At each end of a shuttle's track, L-shaped end stops carry the buffers that catch a runaway car. Two of these ribs stiffen each stop. From the stop's front face and the floor, the stop is 9.5 mm plate with an upright 345 mm high, a foot 300 mm long and an inside bend radius of 15 mm. The buffer, 100 mm across, pushes at a height of 280 mm, and each rib takes about 7.5 kN of that push. A conveyor leg is bolted to the ribs with M12 bolts, 192 mm behind the front face and 45 and 85 mm above the floor. The yearly need is 320, for indoor use.

Unsupported, the stop's 120 mm wide upright would bend under both ribs' share: 15 kN × 270 mm on 1816 mm³ is over 2000 MPa. A triangular rib turns that bending into load in its own plane.

I cut it by laser from 9.5 mm S355, the stop's own thickness, and weld it in. It rises to 330 mm, the top of the buffer, and runs back to 290 mm, which leaves 10 mm of foot for the weld. It is stressed most at a height of about 215 mm, where it is 112 mm deep, and 7500 N × 65 mm / 19,900 mm³ gives 24.5 MPa.

The inner corner is cut off at 16 mm to clear the bend. Both tips end in 12 mm flats, because a feather edge would burn away in welding. Two 13.5 mm holes take the conveyor's bolts. The rib is zinc plated together with the stop.

CAD program (build123d, mm):

```python
"""Stop rib. Its two holes fix the plant's conveyor beyond the buffer's stroke.

Drawn lying flat: x runs back from the stop's front face, y up from the floor."""

from build123d import *

T2 = 1.9
T3 = 3.04
T5 = 4.76
T6 = 6.35
T10 = 9.53
BEND_R = {T2: T2, T3: T3, T5: T5, T6: 9, T10: 15}  # inside
CLEAR = {3: 3.4, 4: 4.5, 5: 5.5, 6: 6.6, 8: 9, 10: 11, 12: 13.5, 14: 15.5, 24: 26}  # ISO 273 holes
RAIL_L = 4950
BUFFER_D, BUFFER_L, BUFFER_Z, BUFFER_STROKE = 100, 150, 280, 105
BUFFER_X = RAIL_L - BUFFER_STROKE - 65  # at full stroke the rail still reaches 65 past the car's end
STOP_X = BUFFER_X + BUFFER_L
STOP_FOOT = 300
END_X = 703
DECK_X = 890
OVERRUN_SPARE = 10
CONVEYOR_X = BUFFER_X + BUFFER_STROKE + DECK_X - END_X + OVERRUN_SPARE  # the conveyor's nearest steel
CONVEYOR_LEG_X, CONVEYOR_TIE_ZS = CONVEYOR_X + 40, (45, 85)  # its first legs stand under its first roller, and are bolted to the end stops' ribs


def outline(*points):
    """A face through corners (u, v), or (u, v, radius) where a corner is rounded."""
    with BuildSketch(mode=Mode.PRIVATE) as sketch:
        with BuildLine():
            Polyline(*[p[:2] for p in points], close=True)
        make_face()
        for u, v, radius in [p for p in points if len(p) == 3]:
            fillet(sketch.vertices().sort_by_distance((u, v, 0))[0], radius)
    face = sketch.sketch.face()
    return face if face.normal_at().Z > 0 else -face


def rounds(axis, places, d, span, mode=Mode.ADD):
    """Cylinders along "x", "y" or "z" over span, at places given by the other two coordinates."""
    middle = sum(span) / 2
    with Locations(*[{"x": (middle, a, b), "y": (a, middle, b), "z": (a, b, middle)}[axis] for a, b in places]):
        Cylinder(d / 2, abs(span[1] - span[0]), rotation={"x": (0, 90, 0), "y": (90, 0, 0), "z": (0, 0, 0)}[axis], mode=mode)


def holes(axis, places, d, span):
    rounds(axis, places, d, span, Mode.SUBTRACT)


top, toe, relief = BUFFER_Z + BUFFER_D / 2, STOP_FOOT - 10, T10 + BEND_R[T10] + 1
with BuildPart() as rib:
    extrude(outline((T10, relief), (relief, T10), (toe, T10), (toe, T10 + 12), (T10 + 12, top), (T10, top)), T10)
    holes("z", [(CONVEYOR_LEG_X - STOP_X, z) for z in CONVEYOR_TIE_ZS], CLEAR[12], (0, T10))

result = rib.part
```
